Design the lid of a centrifuge rotor that must keep in aerosol at 15,060 rpm. Heights are from the flat top of the body's sealing ridge, at 63 to 65 mm radius. Outside the ridge is a groove 2.5 mm deep, then a rim 134 mm across inside. Tube caps reach -6.1 mm at 61 mm radius. The central hub is 31 mm across, with its top at -1.2 mm; at -19.7 mm it widens as a cone to 42 mm at -24.7 mm.

Two rubber seals go in: one 3 mm high on the ridge, squeezed by 0.6 mm, and one on the hub's cone. A knob 49 mm across presses the lid down with up to 310 N through a washer, 46 x 41.3 x 1.5 mm, whose top is at -4.3 mm. The knob's 41 mm neck reaches 11.6 mm below that, and a snap ring of 1.2 mm wire, 9 mm below it, keeps it in. The lid is autoclaved; 6,000 a year.

Stress at the edge is only 2,700 x 1,577² x 0.0667² = 30 MPa, so 6061-T6 is ample. A dish with a deep sleeve wastes much metal if cut from bar, so I forge it, turn both sides and hard anodise.

The lid is 133.4 mm across, 0.3 mm clear of the rim all round. Its plate is 2 mm thick, dished 8 mm deep, which stiffens it and sinks the knob; it thickens to 4 mm just outside the recess for the knob's washer.

The outer seal sits in a channel whose floor backs it at +2.4 mm. A small groove in the channel's inner wall holds its rib, so it needs no glue. The sleeve's 41.4 mm bore takes the neck, with a 0.4 mm deep groove for the snap ring and a tapered lead-in that closes the ring on its way. Below, a 31.1 mm throat centres the lid on the hub, and a last groove holds the inner seal.

The model, in CadQuery:

```python
"""Lid. z is measured from its top face, which lies 3.9 mm above the top of the body's ridge when locked."""

import cadquery as cq

HUB_D = 31
LID_R, LID_EDGE = 66.7, 5
DISH_R, DISH_DEPTH, DISH_BLEND, RECESS_D = (39, 55), 8, 4, 50.6
LID_T, LID_ROOT_T, LID_BLEND, RECESS_DEPTH = 2, 4, 3, 1.7
SEAL_R, SEAL_FLOOR, SEAL_WALL, SEAL_WALL_H = (62, 65.4), 1.5, 2.6, 7.4  # plain groove whose floor backs the seal
SLEEVE_D, SLEEVE_BORE, SLEEVE_STEP, SLEEVE_END, SLEEVE_LEAD = 47, 41.4, -20.5, -25.8, 0.4
GUIDE_D = HUB_D + 0.1  # the sleeve's throat and the knob's bore each centre on the hub's ground head
WIRE_D = 1.2
WIRE_Z = -17.2
WIRE_GROOVE_W = 1.4
WIRE_CATCH = 0.4
WIRE_R = SLEEVE_BORE / 2 + WIRE_CATCH - WIRE_D / 2
RIB_DEPTH, RIB_W, RIB_TOP = 1.2, 1.2, -5.3
CUFF_R, CUFF_TOP, CUFF_RIB = (18.8, 20.3), -22.7, 1.5  # a groove in the sleeve holds the sleeve seal by its rib


def notch(r, root, z, width):
    """A square groove in a round face, from its upper edge to its lower."""
    return [(r, z + width / 2), (root, z + width / 2), (root, z - width / 2), (r, z - width / 2)]


WALL_R, RECESS_Z = SEAL_R[0] - SEAL_WALL, -DISH_DEPTH - RECESS_DEPTH
LID_RIM = [(LID_R, -LID_EDGE, 0.3), (LID_R, 0, 0.8)]
LID_DISH = [(DISH_R[1], 0, DISH_BLEND), (DISH_R[0], -DISH_DEPTH, DISH_BLEND), (RECESS_D / 2, -DISH_DEPTH), (RECESS_D / 2, RECESS_Z)]
LID_SEAT = [(SLEEVE_BORE / 2 + 0.7, RECESS_Z), (SLEEVE_BORE / 2, RECESS_Z - 1.5)]  # this lead-in closes the snap ring while the knob goes in
LID_GROOVE = notch(SLEEVE_BORE / 2, WIRE_R + WIRE_D / 2, WIRE_Z, WIRE_GROOVE_W)
LID_THROAT = [(SLEEVE_BORE / 2, SLEEVE_STEP), (GUIDE_D / 2, SLEEVE_STEP), (GUIDE_D / 2, CUFF_TOP + SLEEVE_LEAD), (GUIDE_D / 2 + SLEEVE_LEAD, CUFF_TOP)]
CUFF = notch(*CUFF_R, CUFF_TOP - CUFF_RIB / 2, CUFF_RIB)[1:]
LID_MOUTH = [(CUFF_R[0], SLEEVE_END + SLEEVE_LEAD), (CUFF_R[0] + SLEEVE_LEAD, SLEEVE_END)]
LID_SLEEVE = [(SLEEVE_D / 2, SLEEVE_END, 0.5), (SLEEVE_D / 2, -DISH_DEPTH - LID_ROOT_T, LID_BLEND)]
LID_UNDERSIDE = [(DISH_R[0] + 0.5, -DISH_DEPTH - LID_T, DISH_BLEND + LID_T), (DISH_R[1] + 0.5, -LID_T, LID_BLEND), (WALL_R, -LID_T, LID_BLEND)]
LID_WALL = [(WALL_R, -SEAL_WALL_H), (SEAL_R[0], -SEAL_WALL_H)]
RIB = notch(SEAL_R[0], SEAL_R[0] - RIB_DEPTH, RIB_TOP - RIB_W / 2, RIB_W)[::-1]
LID_CHANNEL = [(SEAL_R[0], -SEAL_FLOOR), (SEAL_R[1], -SEAL_FLOOR), (SEAL_R[1], -LID_EDGE)]
outline = LID_RIM + LID_DISH + LID_SEAT + LID_GROOVE + LID_THROAT + CUFF + LID_MOUTH + LID_SLEEVE + LID_UNDERSIDE + LID_WALL + RIB + LID_CHANNEL

section = cq.Sketch().polygon([corner[:2] for corner in outline + outline[:1]])
for r, z, radius in (corner for corner in outline if len(corner) == 3):
    section.vertices(cq.selectors.NearestToPointSelector((r, z, 0))).fillet(radius).reset()

result = cq.Workplane("XZ").placeSketch(section).revolve(360, (0, 0, 0), (0, 1, 0))
```
